- Separates two batteries that stand one above the other in a buoy's round equipment rack, and carries the upper one.
- Each battery is 166 × 168 mm in plan and weighs 21 kg. A sponge pad 150 mm square lies between it and the shelf.
- Four M8 rods pass through at 92 mm radius, at 0, 90, 180 and 270 degrees. Spacer tubes of 12 mm diameter bear on both faces there.
- The rack is lowered into a well through a mouth of 257 mm bore. The shelf then stands in a barrel of 318 mm bore.
- The lower battery's two leads, 6 mm thick, run up past the shelf at 113 mm radius, at 255 and 285 degrees.
- The rack's two other shelves have the same outline, with room for cables at 22.5 degrees and every 45 degrees on.
- Waves double the battery's weight at times. The air is damp, not salt.
- 60 a year.

The shelf is a disc of 248 mm, which leaves 4.5 mm all round in the well's mouth. It needs no bends or threads, so laser cutting finishes it. Bare 5052 stands damp air.

Eight scallops of 28 mm radius, centred on the rim, let cables pass without threading their plugs through holes. They leave tongues 39 mm wide at their narrowest. The rods use four of these, with 20 mm of metal between each 9 mm hole and the nearest scallop. The lower battery's leads use two scallops; the other six keep one outline for all three shelves.

Under 2 g the battery weighs 412 N, about 103 N a rod. Across the narrowest line, 192 mm between opposite scallops, the rods' moment is at most 12.4 N m. A 4 mm plate then sees 12,400 / (192 × 4² / 6) = 24 MPa, even with no credit for the load's spread over the pad.

The model, in CadQuery:

```python
"""Battery shelf."""

from math import cos, radians, sin
import cadquery as cq

BALLAST_D = 248
SOCKETS = {"mast": 22.5, "switch": 67.5, "profiler": 112.5, "vent": 157.5, "solar": 202.5, "cellular": 247.5, "sonde": 292.5, "whip": 337.5}
RACK_ROD_R = 92
SHELF_D, SHELF_T, SCALLOP_R = BALLAST_D, 4, 28
CLEAR = {3: 3.4, 4: 4.5, 5: 5.5, 6: 6.6, 8: 9, 10: 11, 12: 13.5, 16: 17.5}


def polar(r, angle):
    return r * cos(radians(angle)), r * sin(radians(angle))


def ring_of(r, count, start=0):
    return [polar(r, start + 360 * k / count) for k in range(count)]


RACK_RODS = ring_of(RACK_ROD_R, 4)


def shelf(*drilled):
    """A round shelf with a scallop for cables in its rim at each angle in SOCKETS."""
    plate = cq.Workplane("XY").circle(SHELF_D / 2).extrude(SHELF_T)
    scallops = [polar(SHELF_D / 2, a) for a in SOCKETS.values()]
    for size, spots in ((2 * SCALLOP_R, scallops), (CLEAR[8], RACK_RODS), *drilled):
        plate = plate.cut(cq.Workplane("XY").pushPoints(spots).circle(size / 2).extrude(SHELF_T))
    return plate


result = shelf()
```
